Before a circuit board is lowered onto twelve power transistors, something must hold them where its holes will be. That is this part's job. Its datum is the centre of a window in a cast housing, with the heat sink's face behind it.

The window narrows to 255.4 x 57.4, corners about R4, and begins 1 off the sink. The cases are 16 x 21 x 5 at 20.5 pitch, with centres 5.5 below the datum. They lie on a sheet 0.3 thick, 254 wide, from 28 below to 12 above. A spring comb, 237.5 long, stands on the sink from about 14 to 24 above and reaches down over the cases.

The legs' tails, 1.2 x 0.7, enter holes of 1.6 in the board, which is screwed to bosses of the same housing. The sink reaches 85 °C. Two per product, 40,000 a year.

The housing is the reference that board and transistors share, so the frame lies in its window: 254.6 x 56.6, 0.43 free a side. Over 255, the cast window and the moulded frame can each be about 0.3 off, 0.6 together. With 0.13 a side, 0.26 in all, some frames would not go in; 0.86 in all lets every one in. Twelve openings, 16.24 x 21.24 at the sink's side and drafted inward from there, hold the cases with 0.09 a side where they are narrowest. I mould it in PBT-GF30 V0, which keeps its size at 85 °C and resists flame.

It is 2 thick, enough to reach 1.3 into the window and to grip the lower part of the cases. Bars of about 4 remain between them. A long opening above leaves the comb's foot on bare sink. Most of the frame lies on the insulating sheet; along the top edge a foot 0.3 high makes up for the missing sheet, so it does not rock.

The price is that the plays can add up to about 0.8: 0.43, another 0.3 from a wide window and a small frame, and 0.09 round the case. A tail has only 0.1 round it. So the frame just brings the legs near their holes, and a gauge on the board's bosses sets them.

The gauge has the board's holes for the tails, countersunk to 4 on the side that meets them, and openings over the comb's screws. It goes on while the frame lies loose and unglued and the comb is slack, and leads the tails in, cases and frame with them. A key through the gauge then tightens the comb, and the clamped cases hold the frame. The gauge comes off and the board goes on; in the worst case the legs must still give a little.

CAD program (build123d, mm):

```python
"""Transistor frame. Lies loose in a window of the housing, and keeps each transistor near its place until a gauge has set the legs and the comb is tight.
The origin is on the window's centre line, 0.3 off the sink: z = 0 is the underside, which lies on the sheet. y points up, z away from the sink.
The long opening is for the comb; above it, a foot stands on the sink beyond the sheet."""

from build123d import *

def spaced(count, pitch):
    return [(k - (count - 1) / 2) * pitch for k in range(count)]


DRAFT = 1
RIB_DRAFT = 5
SWITCH_X = spaced(12, 20.5)
SWITCH_WINDOW = (256, 58, 4)
TO247 = (16, 21, 5)
SWITCH_DROP = 5.5
THERMAL_PAD_T = 0.3
FRAME_T = 2
FRAME_PLAY = 0.12
FRAME_RIM = 3
CUT = Mode.SUBTRACT
MIDDLE = ((0, 0),)


def level(z):
    return Plane.XY.offset(z)


def grown(size, by):
    """A rounded rectangle's width, height and radius, larger by so much all round."""
    return size[0] + 2 * by, size[1] + 2 * by, max(size[2] + by, 0.5)


def plates(plane, w, h, r=0, at=MIDDLE):
    with BuildSketch(plane) as sketch:
        with Locations(*at):
            if 2 * r >= min(w, h):
                SlotOverall(max(w, h), min(w, h), rotation=0 if w > h else 90)
            elif r:
                RectangleRounded(w, h, r)
            else:
                Rectangle(w, h)
    return sketch.sketch


def span(plane, u0, u1, v0, v1, r=0):
    return plates(plane, abs(u1 - u0), abs(v1 - v0), r, [((u0 + u1) / 2, (v0 + v1) / 2)])


# Leaves 0.43 a side where the window is narrowest: casting and moulding can each be 0.3 off over the length
size, (w, h, _) = grown(SWITCH_WINDOW, -0.7), TO247
low, high, end = h / 2 - SWITCH_DROP + FRAME_RIM, size[1] / 2 - FRAME_RIM, size[0] / 2 - FRAME_RIM
with BuildPart() as frame:
    extrude(plates(level(0), *size), FRAME_T, taper=DRAFT)
    extrude(span(level(0), 1 - end, end - 1, high + 0.2, size[1] / 2 - 0.2, 1), -THERMAL_PAD_T, taper=RIB_DRAFT)
    extrude(plates(level(0), w + 2 * FRAME_PLAY, h + 2 * FRAME_PLAY, 0.4, [(x, -SWITCH_DROP) for x in SWITCH_X]), FRAME_T, taper=DRAFT, mode=CUT)
    extrude(span(level(0), -end, end, low, high, 1), FRAME_T, taper=DRAFT, mode=CUT)

result = frame.part
```
